This part grips a welding gun's fixed arm and passes on its force and current. Datum: pivot axis, y backward, z up, x from the mid-plane.

- Arm: 60.3 mm copper tube, upright at y 172, lower end at z −29; removable.
- Under it: a brass water plug, 60.2 × 25 mm, with a 26 mm boss downward and a hose port toward +x. An 8 mm pin at y 194.5 sets both angles.
- Side plates: inner faces x ±52, up to y 135. M10 screws at y 72 and 124, z ±23; 10 mm dowels at y 62 and 124, z 0.
- Equaliser: a 25 mm link from below at y 98, on a 12 mm cross pin at z −2; 1.2 kN.
- Stops press upward at x ±25, y 150, z −62.
- Copper bar on the face y 218: M8 at x ±20, z −40.
- Shield on top, z 46: M6 at x ±26, y 102.
- Load: 4.45 kN backward at z 349; 17 kA at 3 % duty.
- 300 a year.

The tip force puts about 1.5 kN m into this block, and the weld current crosses it too. Aluminium does both at a third of copper's weight. I mill it from one piece and tin it for its copper joints.

The arm sits 75 mm deep in a 60.4 mm bore, which runs on 25 mm for the water plug. A 2 mm slit through the left wall and two M8 screws close the bore on the arm. An 8 mm floor supports the plug.

Eight M10 screws clamp the side plates, and both dowels of each pair share the load. A slot for one of them would dent, so all four holes are round and bored to 9.98 mm.

A 34 mm window lets the equaliser's link move. In front of y 132 the underside rises to z −36, level with the pivot's plates. On the right, behind y 135, the side is milled back to x 40, where the water hose leaves.

CAD program (CadQuery, mm):

```python
"""Arm holder. Clamps the fixed arm and carries its current; it is tinned for the joints with copper."""

from math import radians, tan
import cadquery as cq

PLATE_X = 52
PLATE_R = 36
PLATE_TAIL = 135
TIGHT = 0.02
EQ_PIN, EQ_PIN_D, EQ_PIN_L, EQ_LINK_D = (98, -2), 12, 60, 25
ARM_D = 60.325
SOCKET_D = 60.4
SOCKET_DEPTH = 75
DOWEL_R = 22.5
SLIT = 2
CLAMP_X = 39
ROOT = 172  # y of the socket
MOUTH = 46  # z of the socket's mouth
SEAT_Y, SEAT_BOTTOM, SEAT_HALF = (52, 132, 218), -62, 40  # arm holder
INSERT_H, INSERT_BOSS, INSERT_FLAT = 25, 26, 27
LINK_Z = -31
STRIP_Y = 102
RIGHT = (1, 0, 0)
LEFT = (-1, 0, 0)
FRONT = (0, -1, 0)
UP = (0, 0, 1)
DOWN = (0, 0, -1)
M6 = (6, 5)  # thread, core
M8 = (8, 6.8)
M10 = (10, 8.5)
CLEARANCE = (9, 14)  # hole, counterbore for M8
POINT, LEAD_IN = tan(radians(31)), 0.5


def tapped(thread, depth, core_depth):
    d, core = thread
    return [(d / 2, 0), (d / 2, depth), (core / 2, depth), (core / 2, core_depth), (0, core_depth + POINT * core / 2)]


def bored(d, depth):
    return [(d / 2 + LEAD_IN, 0), (d / 2, LEAD_IN), (d / 2, depth), (0, depth)]


def jig_bored(d, depth):
    """Drilled, then bored: a boring head sets the hole's place right, where a reamer follows the drill."""
    core = round(d - 0.5, 1)
    return bored(d, depth)[:-1] + [(core / 2, depth), (core / 2, depth + 1), (0, depth + 1 + POINT * core / 2)]


def cut(part, spots, way, wall):
    """Takes like holes out of the part, each entered at its spot along way; wall is their half section of (radius, depth) corners."""
    tool = cq.Workplane("XZ").polyline([(0, 0), *wall]).close().revolve(360, (0, 0), (0, 1)).val()
    for spot in spots:
        part = part.cut(tool.moved(cq.Plane(origin=spot, normal=way).location))
    return part


SEAT_SCREWS, SEAT_DOWELS = [(y, z) for y in (72, 124) for z in (-23, 23)], [(62, 0), (124, 0)]
CLAMP_SCREWS = [(-CLAMP_X, z) for z in (24, 2)]
LINK_SCREWS, SHIELD_SCREWS = [(x, LINK_Z - 9) for x in (-20, 20)], [(x, STRIP_Y) for x in (-26, 26)]
INSERT_TOP = MOUTH - SOCKET_DEPTH
SEAT_FLOOR = INSERT_TOP - INSERT_H - SEAT_BOTTOM

front, step, back = SEAT_Y
holder = (
    cq.Workplane("YZ")
    .polyline([(front, -PLATE_R), (step, -PLATE_R), (step, SEAT_BOTTOM), (back, SEAT_BOTTOM), (back, MOUTH), (front, MOUTH)])
    .close()
    .extrude(PLATE_X, both=True)
)
holder = holder.cut(
    cq.Workplane(origin=(SEAT_HALF, PLATE_TAIL, SEAT_BOTTOM))
    .box(PLATE_X - SEAT_HALF, back - PLATE_TAIL, MOUTH - SEAT_BOTTOM, centered=False)
)

# socket, and the two screws that go in from the back across its slit
holder = cut(holder, [(0, ROOT, MOUTH)], DOWN, bored(SOCKET_D, SOCKET_DEPTH + INSERT_H))
hole, counterbore = CLEARANCE
reach = back - ROOT
clamp = cq.Workplane("XZ", origin=(0, back, 0)).pushPoints(CLAMP_SCREWS)
holder = holder.cut(clamp.circle(hole / 2).extrude(reach)).cut(clamp.circle(counterbore / 2).extrude(reach - 20))
holder = cut(holder, [(x, ROOT - SLIT / 2, z) for x, z in CLAMP_SCREWS], FRONT, tapped(M8, 16, 19.1))

# screws and dowels in both sides
for x, way in ((PLATE_X, LEFT), (-PLATE_X, RIGHT)):
    holder = cut(holder, [(x, *p) for p in SEAT_SCREWS], way, tapped(M10, 22, 25.8))
    holder = cut(holder, [(x, *p) for p in SEAT_DOWELS], way, jig_bored(10 - TIGHT, 15))

# outlet, inlet and dowel of the insert
outlet = cq.Workplane("YZ", origin=(SEAT_HALF, ROOT, INSERT_TOP - INSERT_H / 2)).circle(12).extrude(INSERT_FLAT - SEAT_HALF)
inlet = cq.Workplane(origin=(0, ROOT, SEAT_BOTTOM)).circle((INSERT_BOSS + 1) / 2).extrude(SEAT_FLOOR + 1)
holder = holder.cut(outlet).cut(inlet)
holder = cut(holder, [(0, ROOT + DOWEL_R, SEAT_BOTTOM)], UP, bored(8 - TIGHT, SEAT_FLOOR + 1))

# window and pin
window = cq.Workplane(origin=(0, EQ_PIN[0], MOUTH)).circle((EQ_LINK_D + 9) / 2).extrude(-(MOUTH + PLATE_R + 1))
pin = cq.Workplane("YZ", origin=(PLATE_X, *EQ_PIN))
holder = (
    holder.cut(window)
    .cut(pin.circle((EQ_PIN_D - TIGHT) / 2).extrude(-2 * PLATE_X - 1))
    .cut(pin.circle((EQ_PIN_D + 1) / 2).extrude(EQ_PIN_L / 2 - PLATE_X))
)

# link and shield screws
holder = cut(holder, [(x, back, z) for x, z in LINK_SCREWS], FRONT, tapped(M8, 16, 18.5))
holder = cut(holder, [(*p, MOUTH) for p in SHIELD_SCREWS], DOWN, tapped(M6, 14, 16.5))

# slit
slit = (
    cq.Workplane(origin=(-PLATE_X - 10, ROOT - SLIT / 2, SEAT_BOTTOM))
    .box(PLATE_X + 10 - ARM_D / 2 + 2, SLIT, MOUTH - SEAT_BOTTOM, centered=False)
)
result = holder.cut(slit)
```
